- When a hand lever is squeezed, this pin pushes a ball off its seat and meters the oil that lets a lift table down.
- Datum: the housing's outer end face; depths run inward.
- Bore: 8 mm to 32 mm deep, narrowing to 4 mm between 34.1 and 37.8 mm. A 3 mm outlet hole crosses it at 31 mm.
- Ball: its nearest point is 37.0 mm deep when shut. It must seat freely.
- Outside: a rocker pushes from 24 mm outside the datum, through 4.6 mm, with up to 330 N.
- Return spring: 13 mm outside, 10.2 mm inside, 20 mm long as fitted, resting on the datum.
- Flow: about 3 ml/s at first, at 15.8 MPa and 28 mPa·s; at full travel, 20 ml/s from an empty deck's 0.6 MPa.
- No oil may leak outward.
- 400 a year.

Shut, the pin ends 0.5 mm short of the ball, which makes it 60.5 mm long from the rocker. A 14 x 4 mm head takes the spring.

The tip does the metering. Its last 0.6 mm is 3.97 mm across, which leaves 0.015 mm all round in the 4 mm bore. With the ball just open, that gap and the taper behind it pass about 2 ml/s of thin oil at 15.8 MPa if the pin runs central, and about 4.3 ml/s if it lies against the bore: either side of the 3 ml/s asked. Further in, a 1 degree taper 1.6 mm long opens the way gently, then a 15 degree taper opens it to 3.9 mm2, ample for an empty deck. Behind them a 3 mm neck leads the oil to the outlet.

The 8 mm stem stops 0.9 mm short of the outlet hole at full travel. An O-ring 5.5 x 1.5 in the stem seals the bore and stays about 6 mm clear of that hole.

The tip pushes on a hard ball and the stem slides in stainless steel, so the pin is 420, turned and hardened. Stem and tapers are ground in one holding; so fine a gap allows no run-out.

CAD program (CadQuery, mm):

```python
"""Release pin, along z: z = 0 is the end that the rocker pushes, 24 mm outside the housing's end face when shut; z runs inward."""

from math import radians, sqrt, tan
import cadquery as cq

RUN = 0.05
BLOCK_L = 56
CHECK = (6, 4.8)
RELEASE_HEX_L = 8
RELEASE_PORT = 44
RELEASE_D, RELEASE_GROOVE, RELEASE_HEAD, RELEASE_GAP = 8, (5.5, 2), (14, 4), 0.5
METER_D, METER_PLAY, METER_LAND, METER_NECK = 4, 0.03, 0.6, (3, 6)  # the release seat, and the pin's tip that meters the oil in it
METER_TAPERS = ((1.6, 1), (1.1, 15))  # length and angle: the first eases a load down, the second frees the empty deck


def seated(ball, seat):
    """Height of a ball's centre over the rim that it sits in."""
    return sqrt(ball**2 - seat**2) / 2


PLUG_SEAL_T = 1
CHECK_COIL = (6.2, 0.5)
CHECK_FITTED = 11.5
RELEASE_FITTED = 20
ON_BALL = seated(CHECK[0], CHECK_COIL[0] - 2 * CHECK_COIL[1])  # from a ball's centre to its spring
BODY_U = -BLOCK_L - PLUG_SEAL_T - RELEASE_HEX_L
FLOW_VALVE_U = RELEASE_PORT - BLOCK_L
RELEASE_BALL_U = FLOW_VALVE_U - CHECK_FITTED - ON_BALL
RELEASE_U = BODY_U - RELEASE_FITTED - RELEASE_HEAD[1]
RELEASE_L = RELEASE_BALL_U - CHECK[0] / 2 - RELEASE_GAP - RELEASE_U
RELEASE_STEM, RELEASE_GROOVE_Z = 48, 41


def groove(d, z, root, width):
    return [(d, z), (root, z), (root, z + width), (d, z + width)]


def start(d, z, c=1):
    return [(d - 2 * c, z), (d, z + c)]


METER = [(METER_D - METER_PLAY, RELEASE_L - METER_LAND), (METER_D - METER_PLAY, RELEASE_L)]
for length, angle in METER_TAPERS:
    METER.insert(0, (METER[0][0] - 2 * length * tan(radians(angle)), METER[0][1] - length))
RELEASE_SHANK = (start(RELEASE_HEAD[0], 0, 0.5) + [RELEASE_HEAD, (RELEASE_D - RUN, RELEASE_HEAD[1])] + groove(RELEASE_D - RUN, RELEASE_GROOVE_Z, *RELEASE_GROOVE)
                 + [(RELEASE_D - RUN, RELEASE_STEM)] + groove(METER_D + 0.1, METER[0][1] - METER_NECK[1], *METER_NECK)[:3])
outside = RELEASE_SHANK + METER
inside = [(0, outside[0][1]), (0, outside[-1][1])]

result = (
    cq.Workplane("XZ")
    .polyline([(d / 2, z) for d, z in outside + inside[::-1]])
    .close()
    .revolve(360, (0, 0, 0), (0, 1, 0))
)
```
